Close the lower left side of a machine frame. It is one opening, 660 mm long and 465 mm high, with a press drive in its front half and air equipment behind.

Datum: the opening's front lower corner; sizes are given as (back, up).

- Four mounting blocks with M6 threads sit at (24, 17), (636, 17), (24, 448) and (636, 448). Their faces are 5.5 mm inside the frame's outer face. Each can shift a little in its slot.
- An upright inner cover strip is to hang on the panel, with M6 screws at (327, 82.5) and (327, 382.5).
- A sensor lead enters at (385, 425) through a rubber grommet for a 28 mm hole.
- The moving parts are more than 200 mm inside.
- The panel must come off for service, and may be leaned on.

One per machine, 10 a year.

Nothing moves near this panel, so it needs no folds to stiffen it. A flat sheet of 2 mm aluminium weighs 1.6 kg, and one fitter can hold it with one hand while starting the screws. It is laser-cut and powder-coated.

It measures 658 x 463 mm, which leaves 1 mm to the frame all round for the coating and for cutting tolerance. On the blocks its outer face stands 3.5 mm inside the frame's, so the frame takes the knocks.

The four corner holes are 7.5 mm for M6, since the blocks never sit exactly where drawn. The two holes for the inner strip are only 6.6 mm, because that strip is screwed to the panel beforehand and should stay in place. The grommet hole is 28 mm, as the grommet asks. Corners are rounded to 2 mm.

CAD program (CadQuery, mm):

```python
"""Left panel. Closes the whole lower left side.

The sheet's x and y are the machine's y (back from its front) and z (up from the floor), so the opening's front lower corner is at (45, 165)."""

import cadquery as cq

PROFILE = 45
HALF = PROFILE / 2
CLEAR = {4: 4.5, 5: 5.5, 6: 6.6, 8: 9, 10: 11, 12: 13}
GROMMET_HOLE = 28
SHEET = 1.5
PANEL_T = 2
DEPTH = 750
BASE_Z = 142.5
RAIL_Z = 652.5
DIVIDER_Y = 367.5
BAY_LOW, BAY_HIGH = BASE_Z + HALF, RAIL_Z - HALF
WALL_HOLE = 7.5
BLOCK_HOLE = 17
BLOCK_INSET = 24
LEFT_GROMMET = (430, 590)
CORNER_PITCH = 300
CORNER_Z = (BAY_LOW + BAY_HIGH) / 2
REAR_CORNER_Y = DIVIDER_Y + HALF + 3 * SHEET  # rear face of the inner cover strip
REAR_CORNER_SCREWS = [(REAR_CORNER_Y - HALF, CORNER_Z + side * CORNER_PITCH / 2) for side in (-1, 1)]


def slab(xs, ys, zs, radius):
    """A plate with round corners."""
    return (
        cq.Workplane("XY", origin=(xs[0], ys[0], zs[0]))
        .box(xs[1] - xs[0], ys[1] - ys[0], zs[1] - zs[0], centered=False)
        .edges("|Z")
        .fillet(radius)
    )


def bay_blocks(rear):
    """Panel blocks of a lower side panel: (y, z, the way the block stands)."""
    return [(y, z, up) for y in (PROFILE + BLOCK_INSET, rear - BLOCK_INSET) for z, up in ((BAY_LOW, 1), (BAY_HIGH, -1))]


LEFT_BLOCKS = bay_blocks(DEPTH - PROFILE)


def block_screws(blocks):
    return [(y, z + up * BLOCK_HOLE) for y, z, up in blocks]


panel = (
    slab((PROFILE + 1, DEPTH - PROFILE - 1), (BAY_LOW + 1, BAY_HIGH - 1), (0, PANEL_T), 2)
    .faces(">Z")
    .workplane(origin=(0, 0, 0))
    .pushPoints(block_screws(LEFT_BLOCKS))
    .hole(WALL_HOLE)
    .pushPoints(REAR_CORNER_SCREWS)
    .hole(CLEAR[6])
    .pushPoints([LEFT_GROMMET])
    .hole(GROMMET_HOLE)
)

result = panel
```
